A detachable air hose plugs into a tabletop pump unit here. The socket sits in a 2 mm upright with a 13.2 mm hole, flattened 6.1 mm from its centre, and a round face 15 mm across in front; z = 0 is that face, z pointing out. The locked plug's shoulder lies at z = 1.9. Its shank is 9 mm across down to z = -3.9, then its nose is 8 mm, ending at z = -10, with an O-ring 5.5 by 1.5 in a 5.8 mm groove at z = -7.8. Two 2 mm lugs at z = -2.8 reach 5.4 mm from the axis; the user pushes 0.5 mm further, turns 45 degrees and lets go. A sponge washer, 8 by 2 mm, lies under the nose at a quarter squeeze and pushes back with 6 N. Air runs from -65 to 160 kPa. Behind, a 7 by 4 mm silicone tube connects. 20,000 a year.

Two things have to work at once: a seal and a lock that can't turn loose. The bore round the nose is 8.2 mm, which leaves 1.2 mm for the 1.5 mm O-ring cord, a squeeze of a fifth. The mouth is wider, 9.2 mm, so the ring passes the lug slots without being cut.

The lugs go in by two slots, turn, and drop back 0.5 mm into pockets. At 160 kPa, air on 53 mm² adds 8.5 N to the washer's 6 N, so the lugs seat harder under pressure. The floor lies 11.5 mm behind the face, which gives the washer its 1.5 mm of squeezed height.

I mould it in ABS. The lock's windows run right through to both sides, so the mould halves form them together with the rear barb, and a slide from each end makes the bores. A flat on the 13 mm body keeps it from turning in the upright, and a 14.5 mm flange sets its depth.

The part in CadQuery (millimetres):

```python
"""Air socket."""

import math
import cadquery as cq

BARB_D = 4.4
BARB_RIDGE = 4.9
BARB_BORE = 2.6
BARB_L = 6
DRAFT = 1
SLOPE = math.tan(math.radians(DRAFT))
PLAY = 0.2
SOCKET_D, SOCKET_FLAT, FLANGE_D, FLANGE_T, SOCKET_DEEP, SOCKET_END = 13, 6, 14.5, 1.2, 12.7, 1.5
PLUG_D = 8
SHANK_D, SHANK_L = 9, 5.1  # the O-ring clears the bayonet's slots in the wider mouth
LUG_D, LUG_R, LUG_AT, LUG_TURN = 2, 5.4, 4, 45  # bayonet
DETENT = 0.5


def turned(profile):
    """A profile of (radius, height) turned about the Z axis."""
    return cq.Workplane("XZ").polyline(profile).close().revolve(360, (0, 0, 0), (0, 1, 0))


def barb(end, root):
    """A hose barb down from the height end."""
    ridge = end - BARB_L + 2.5
    return turned([(0, end + root), (0, end - BARB_L), (BARB_D / 2 - 0.1, end - BARB_L), (BARB_RIDGE / 2, ridge), (BARB_D / 2, ridge), (BARB_D / 2, end + root)])


def socket_outside():
    end = FLANGE_T - SOCKET_DEEP - SOCKET_END
    half_flat = math.sqrt((SOCKET_D / 2) ** 2 - SOCKET_FLAT ** 2)
    body = (
        cq.Workplane("XY")
        .moveTo(-half_flat, SOCKET_FLAT)
        .threePointArc((0, -SOCKET_D / 2), (half_flat, SOCKET_FLAT))
        .close()
        .extrude(end)
        .union(cq.Workplane("XY").circle(FLANGE_D / 2).extrude(FLANGE_T))
    )
    body = body.faces("<Z").edges().fillet(0.4)
    body = body.faces(">Z").edges().fillet(0.4)
    body = body.union(turned([(0, end), (SOCKET_FLAT - 0.5, end), (BARB_D / 2, end - 0.4), (0, end - 0.4)]))  # draft for the halves
    return body.union(barb(end, 1))


def socket_windows():
    """The turn of the bayonet, open to both sides, with a pocket for each lug at its end."""
    turn = math.sin(math.radians(LUG_TURN / 2))
    windows = (
        cq.Workplane("XY", origin=(0, 0, FLANGE_T - LUG_AT - DETENT - PLAY / 2))
        .box(2 * FLANGE_D, 2 * LUG_R * turn + LUG_D + PLAY, LUG_D + PLAY)
    )
    for side in (-1, 1):
        pocket = (
            cq.Workplane("YZ")
            .center(side * (LUG_R + SHANK_D / 2) / 2 * turn, FLANGE_T - LUG_AT)
            .slot2D(LUG_D + 4 * PLAY, LUG_D)
            .extrude(side * FLANGE_D)
        )
        windows = windows.union(pocket)
    return windows


def socket_bore():
    radius, mouth, step, floor = (PLUG_D + PLAY) / 2, (SHANK_D + PLAY) / 2, FLANGE_T - SHANK_L - DETENT, FLANGE_T - SOCKET_DEEP
    bore = turned([(0, floor), (radius, floor), (radius, step - 1.5), (mouth, step - 0.2), (mouth + SHANK_L * SLOPE / 2, FLANGE_T - 0.3), (mouth + 0.3, FLANGE_T), (0, FLANGE_T)])
    depth = LUG_AT + DETENT + PLAY
    top = cq.Workplane("XY", origin=(0, 0, FLANGE_T))
    slots = top.circle(LUG_R + PLAY).extrude(-depth).intersect(
        cq.Workplane("XY", origin=(0, 0, FLANGE_T))
        .transformed(rotate=(0, 0, -LUG_TURN / 2))
        .rect(FLANGE_D, LUG_D + 2 * PLAY)
        .extrude(-depth)
    )
    return bore.union(slots)


def socket_way():
    return cq.Workplane("XY", origin=(0, 0, FLANGE_T - SOCKET_DEEP)).circle(BARB_BORE / 2).extrude(-SOCKET_END - BARB_L)


result = socket_outside().cut(socket_bore()).cut(socket_way()).cut(socket_windows())
```
